Where a Ø25 sleeve of motor leads enters and leaves a robot's hollow cast arm, something must close the opening and keep the sleeve off the metal, although the harness already has its plugs on. Each opening is 56 x 36 with R12 corners and has a groove all round, 2.5 deep and 8 wide; measured across the arm from the robot's middle plane, the opening's centre is at -156 and the sleeve's at -154, both on the same line lengthways. Clips take the cable's pull, but dust, welding ozone and the sleeve's small movements remain, and 600 are needed a year.

The piece must pass through an opening smaller than itself and go round a finished harness, so it has to be soft and split. EPDM stands up to ozone. A flat plate needs no mould, so it is laser cut from 8 mm sheet, the width of the groove.

The outline is 62 x 42 with R15 corners, half a millimetre larger than the groove on every side, which keeps it tight. The hole is 24.5 for a 25 sleeve and sits 2 mm off centre, where the sleeve runs. At its narrowest the rubber beside the hole is 6.75 wide.

One slit of 0.3 runs from the hole to a short end. There the plate opens round the sleeve. It is then coiled, pushed through the opening, and springs out into the groove.

The part in CadQuery (millimetres):

```python
"""Arm grommet."""

import cadquery as cq

GRIP = 0.5  # a clamp's or grommet's hole is this much under its cable
HARNESS_D = 25
MOUTH_Y = -156
MOUTH_W = 56
MOUTH_H = 36
MOUTH_GROOVE, ARM_GROMMET_T, HARNESS_Y = 2.5, 8, MOUTH_Y + 2  # a grommet is locked in a groove in each
SLIT = 0.3


def mouth(full=0):
    return cq.Sketch().rect(MOUTH_W + 2 * full, MOUTH_H + 2 * full).vertices().fillet(12 + full)


def rubber_plate(sketch, holes, thickness):
    """A grommet of sheet rubber, tight on each cable (u, v, diameter); the holes are slit to its edge, so that it opens round a finished harness."""
    plate = cq.Workplane("XY", origin=(0, MOUTH_Y, 0)).placeSketch(sketch).extrude(thickness)
    for u, v, d in holes:
        at = cq.Workplane("XY", origin=(u, v, 0))
        plate = plate.cut(at.circle((d - GRIP) / 2).extrude(thickness))
        plate = plate.cut(at.box(-100, SLIT, thickness, centered=(False, True, False)) if False else
                          cq.Workplane("XY", origin=(u - 100, v, 0)).box(100, SLIT, thickness, centered=(False, True, False)))
    return plate


def make_arm_grommet():
    """It is coiled at its slit to go in, and opens into the mouth's groove"""
    return rubber_plate(mouth(MOUTH_GROOVE + 0.5), [(0, HARNESS_Y, HARNESS_D)], ARM_GROMMET_T)


result = make_arm_grommet()
```
